- Shields the locking thread of a drone's folding arm from things that slide or lie along the arm while it hangs folded.
- Datum: x runs outward along the arm's axis from the hinge's split.
- The thread is 53 mm in diameter, from x = 8 to 26. Behind it a plain round socket of 46 mm runs to x = 62.
- An M4 x 60 bolt crosses the socket at x = 56, level, through the axis. It has a lock nut 5 mm high.
- Room: x = 28 to 75, within 80 mm of diameter. A locking sleeve uses the space before that.
- Load: a 100 N knock on the upper side.
- Sun, rain and farm chemicals, 0 to 40 °C.
- 2,000 a year.

The existing bolt can hold the guard, so it needs no fastener of its own. Two ears lie on the socket's sides under the bolt's head and nut, 53 mm apart outside, which leaves the 60 mm bolt enough length for the nut.

From the ears a hoop runs over the top. At 64 mm it stands 5.5 mm proud of the thread. Taken as an arch pinned at the ears, it bends with 0.18 x 100 N x 30 mm = 0.54 N m. Its section is 9 mm wide, and the draft thins it from 3.5 to 3.2 mm. Taken at 3.2 mm throughout, it sees 35 MPa, which glass-filled nylon bears when damp too. The hoop is open for 52° on the underside, and two hollow lobes rest its ends on the socket.

At 2,000 a year I mould it. All walls run along the arm with 1° of draft, so a plain two-part mould opens that way. The bolt holes lie across it, and I drill them afterwards instead of paying for slides.

The model, in build123d:

```python
"""Hinge guard. z outward along the arm, from 42 mm past the hinge's split; x toward its underside: a hoop that stands off the socket, two ears and two lobes that rest on it."""

import math
from build123d import *

CLEAR = {3: 3.4, 4: 4.5, 5: 5.5}
SOCKET_D = 46
CROSS_BOLT_X = 56
GUARD_X, GUARD_L, GUARD_D, GUARD_WALL, GUARD_GAP = 42, 9, 64, 3.5, 26
GUARD_EAR, GUARD_EAR_W, GUARD_LOBE, GUARD_CORE = 20, 13, 8.5, 4
UP = (Align.CENTER, Align.CENTER, Align.MIN)


def sin(degrees):
    return math.sin(math.radians(degrees))


def cos(degrees):
    return math.cos(math.radians(degrees))


def tan(degrees):
    return math.tan(math.radians(degrees))


def polar(radius, angle):
    return radius * cos(angle), radius * sin(angle)


def rod(d, start, end):
    start, end = Vector(start), Vector(end)
    return Solid.make_cylinder(d / 2, (end - start).length, Plane(start, z_dir=end - start))


GUARD_SEAT = SOCKET_D / 2 + GUARD_WALL  # where the cross bolt bears on its ears
drilled = True

lobes = [polar((SOCKET_D + GUARD_LOBE) / 2, side * GUARD_GAP) for side in (1, -1)]
lean = (CROSS_BOLT_X - GUARD_X) * tan(1)
with BuildPart() as guard:
    with BuildSketch() as hoop:
        Circle(GUARD_D / 2)
        Circle(GUARD_D / 2 - GUARD_WALL, mode=Mode.SUBTRACT)
        Polygon((0, 0), polar(GUARD_D, -GUARD_GAP), polar(GUARD_D, GUARD_GAP), align=None, mode=Mode.SUBTRACT)
    extrude(amount=GUARD_L, taper=1)
    with Locations(*lobes):
        Cone(GUARD_LOBE / 2, GUARD_LOBE / 2 - GUARD_L * tan(1), GUARD_L, align=UP)
        Cone(GUARD_CORE / 2, GUARD_CORE / 2 + GUARD_L * tan(1), GUARD_L, align=UP, mode=Mode.SUBTRACT)
    for side in (1, -1):
        with BuildSketch():
            with Locations((0, side * (GUARD_SEAT + lean + SOCKET_D / 2) / 2)):
                Rectangle(GUARD_EAR_W, GUARD_WALL + lean)
        extrude(amount=GUARD_EAR, taper=1)
        with BuildSketch():
            with Locations((0, side * (GUARD_SEAT + 1))):
                with GridLocations(GUARD_EAR_W - 4, 1, 2, 1):
                    Rectangle(2, GUARD_WALL)  # webs from hoop to ear
        extrude(amount=GUARD_L, taper=1)
    if drilled:
        add(rod(CLEAR[4], (0, -GUARD_D, CROSS_BOLT_X - GUARD_X), (0, GUARD_D, CROSS_BOLT_X - GUARD_X)), mode=Mode.SUBTRACT)

result = guard.part
```
